Design the cover that closes 120 V controls against spray on a pressure washer. It seals against a flat steel plate; positions are from the centre of its footprint, x along and y up.

The plate has M6 studs at (±98, 0) and (±38, ±56). Inside, a contactor 84 mm wide, 62 mm high and 54 mm deep sits at x = -42, and gland nuts 24 mm across flats sit at (64, 27) and (27, 23). A sealed toggle switch with a 12 mm bushing, reaching 30 mm inward, must be worked from above. A tyre runs 122 mm from the plate. The machine vibrates and gets knocked, and 3,000 covers are needed a year.

The cover encloses mains parts, so it is flame-retardant PC-ABS, injection-moulded with even 3 mm walls. The body is 180 × 86 mm and 78 mm deep, or 80 mm over its ribs. Its 75 mm inside depth leaves at least 21 mm over the contactor for wires. The sides have 3° of draft for a straight pull.

A 216 × 134 mm flange carries the seal and the six fixings outside the body, so no screw enters the live space. Its raised rim and ten gussets keep it flat between the studs. The gussets stand 8.5 mm above the flange and would drag in the mould if their faces were straight, so these have 1° of draft a side, which thins them from 2 mm at the flange to 1.7 mm at the top. The stud holes are 9.2 mm, to take steel spacers that carry the nuts' load and limit how far a foam gasket is squeezed.

Three hollow ribs, 6 mm proud, stiffen each long side. The right-hand upper one also gives the switch a flat seat, 52 mm out from the flange. That 12.2 mm hole lies across the mould's pull, so it is drilled afterwards, which saves a slide in the tool. A shallow band on the front takes the label.

CAD program (CadQuery, mm):

```python
"""Control box."""

import cadquery as cq
from math import cos, radians, sin, tan

BOX_L = 180
BOX_H = 86
BOX_D = 78
BOX_WALL = 3
BOX_DRAFT = 3
BOX_FLANGE, BOX_RIB_PITCH = (216, 134, 18), 64
LIMITER_HOLE = 9.2
BOX_BOLTS = [(-98, 0), (98, 0), *((x, z) for x in (-38, 38) for z in (-56, 56))]
BOX_RIB_H, SWITCH_AT, SWITCH_HOLE = 49, 52, 12.2
SWITCH = cq.Plane(
    origin=(BOX_RIB_PITCH, BOX_RIB_H - SWITCH_AT * tan(radians(BOX_DRAFT)), SWITCH_AT),
    xDir=(1, 0, 0),
    normal=(0, cos(radians(BOX_DRAFT)), sin(radians(BOX_DRAFT))),
)
SIDES = (-1, 1)


def rounded_rectangle(length, height, r):
    return cq.Sketch().rect(length, height).vertices().fillet(r)


def box_form(t):
    """The control box's body, t inside its skin."""
    form = (
        cq.Workplane("XY")
        .placeSketch(rounded_rectangle(BOX_L - 2 * t, BOX_H - 2 * t, 9 - t / 2))
        .extrude(BOX_D - t, taper=BOX_DRAFT)
        .faces(">Z")
        .edges()
        .fillet(4 - t)
    )
    for k in (-1, 0, 1):
        rib = (
            cq.Workplane("XY")
            .moveTo(k * BOX_RIB_PITCH, (22 + BOX_RIB_H) / 2)
            .rect(40 - 2 * t, BOX_RIB_H - 22 - 2 * t)
            .extrude(BOX_D + 2 - t, taper=BOX_DRAFT)
            .faces(">Z")
            .edges(">Y")
            .fillet(10 - t)
        )
        form = form.union(rib).union(rib.mirror("XZ"))
    return form


def flange_outline(inset=0):
    length, height, r = BOX_FLANGE
    return rounded_rectangle(length - 2 * inset, height - 2 * inset, r - inset)


def box_moulding():
    box = cq.Workplane("XY").placeSketch(flange_outline()).extrude(BOX_WALL + 3, taper=2)
    recess = (
        cq.Workplane("XY", origin=(0, 0, BOX_WALL))
        .placeSketch(flange_outline(2.6))
        .extrude(3, taper=-2)
    )
    box = box.cut(recess).union(box_form(0))

    # gussets: each is a blade with 1 degree of draft a side, cut to a sloping outline
    for side in SIDES:
        for x in (-BOX_RIB_PITCH, 0, BOX_RIB_PITCH):
            blade = cq.Workplane("XY", origin=(x, side * 56, 2)).rect(2, 20).extrude(12, taper=1)
            box = box.union(
                cq.Workplane("YZ", origin=(x - 2, 0, 0))
                .polyline([(side * 47, 2), (side * 65, 2), (side * 65, 5), (side * 47, 12)])
                .close()
                .extrude(4)
                .intersect(blade)
            )
        for y in (-32, 32):
            blade = cq.Workplane("XY", origin=(side * 97, y, 2)).rect(20, 2).extrude(12, taper=1)
            box = box.union(
                cq.Workplane("XZ", origin=(0, y + 2, 0))
                .polyline([(side * 88, 2), (side * 106, 2), (side * 106, 5), (side * 88, 12)])
                .close()
                .extrude(4)
                .intersect(blade)
            )
    box = box.cut(box_form(BOX_WALL))

    # a band for the decal, with a dimple in its middle
    band = cq.Workplane("XY", origin=(0, 0, BOX_D - 0.4)).rect(BOX_L, 38).extrude(0.4)
    dimple = (
        cq.Workplane("XZ")
        .polyline([(0, BOX_D - 0.9), (1.5, BOX_D - 0.9), (2.5, BOX_D), (0, BOX_D)])
        .close()
        .revolve(360, (0, 0, 0), (0, 1, 0))
    )
    bolts = cq.Workplane("XY").pushPoints(BOX_BOLTS).circle(LIMITER_HOLE / 2).extrude(BOX_D)
    return box.cut(band).cut(dimple).cut(bolts)


switch_hole = (
    cq.Workplane(SWITCH)
    .workplane(offset=1)
    .circle(SWITCH_HOLE / 2)
    .extrude(-(BOX_WALL + 2))
)

result = box_moulding().cut(switch_hole)
```
